Between a turning spigot plug and its housing there is a gap of 0.15 mm that must not leak at 2 kPa. Heights are from the inlet's axis.

- Housing seat: 19 mm bore with half a degree of draft, and an 8 mm inlet in its side.
- Plug: grooves 2.4 mm wide, whose floor lies 1.7 mm inside the seat's surface. They run round the plug at +7 and −7 mm, and along it between those heights, at two opposite bearings.
- Shut, the inlet must be closed off from the plug's port on all sides. Stem and foot must be sealed in every position.
- The plug turns 90°, and one axial groove passes the inlet each time.
- Friction alone must hold the plug where it is left, yet take no more than 0.44 N m to turn.
- Hand washing, and steam at 121 °C. One per spigot, 20,000 a year.

Rings alone would let liquid creep round the plug from inlet to port. I join two rings with two bars into a cage, so that the plain half of the plug is framed when it faces the inlet. As one piece it has no joints to leak, and it peels off for washing.

The cord is D-shaped, with its flat on the groove's floor so that it doesn't roll when dragged. It is 2 mm high in 1.7 mm of room, a squeeze of 15%. Its 1.8 mm width fills about 80% of the squeezed groove; silicone needs that spare room, since it changes shape but not volume. At 50 Shore A it should seal and hold the setting within the torque limit, which is to be tested.

It is compression moulded round a plain core in a one-piece cavity. All the flash then lies at the cord's foot, away from the sealing crown. The foot follows the seat's slight draft.

The part in OpenSCAD (millimetres):

```openscad
// Plug seal. Shut, the bars part the inlet from the port; the rings seal stem and foot, and their drag holds the plug where it is left.

$fn = 96;

DRAFT = 1;  // degrees
SEAT_D = 19;
SEAT_TOP = 9;
// the plug's seal, of D section and 50 Shore A
CORD_W = 1.8;
CORD_H = 2;
CORD_SQUEEZE = 0.3;
RING_Z = 7;
GLAND = CORD_H - CORD_SQUEEZE;

function lean(length, angle = DRAFT) = length * tan(angle);

// Radius of the plug's seat at height z.
function seat(z) = SEAT_D / 2 + lean(z, DRAFT / 2);

// Two rings joined by two bars, at opposite bearings.
// The section starts inside the grooves' floor, and is cut back to it.
module cage() {
    difference() {
        union() {
            for (z = [-RING_Z, RING_Z])
                rotate_extrude()
                    translate([seat(z) - GLAND, z])
                        children();
            for (bearing = [0, 180])
                rotate([0, 0, bearing])
                    translate([seat(0) - GLAND, 0, 0])
                        rotate([0, DRAFT / 2, 0])
                            linear_extrude(height = 2 * (RING_Z - 0.2), center = true)
                                children();
        }
        translate([0, 0, -SEAT_TOP])
            cylinder(h = 2 * SEAT_TOP, r1 = seat(-SEAT_TOP) - GLAND, r2 = seat(SEAT_TOP) - GLAND);
    }
}

module cord() {
    hull() {
        translate([CORD_H - CORD_W / 2, 0])
            circle(d = CORD_W);
        translate([-CORD_H, -CORD_W / 2])
            square([CORD_H, CORD_W]);
    }
}

cage() cord();
```
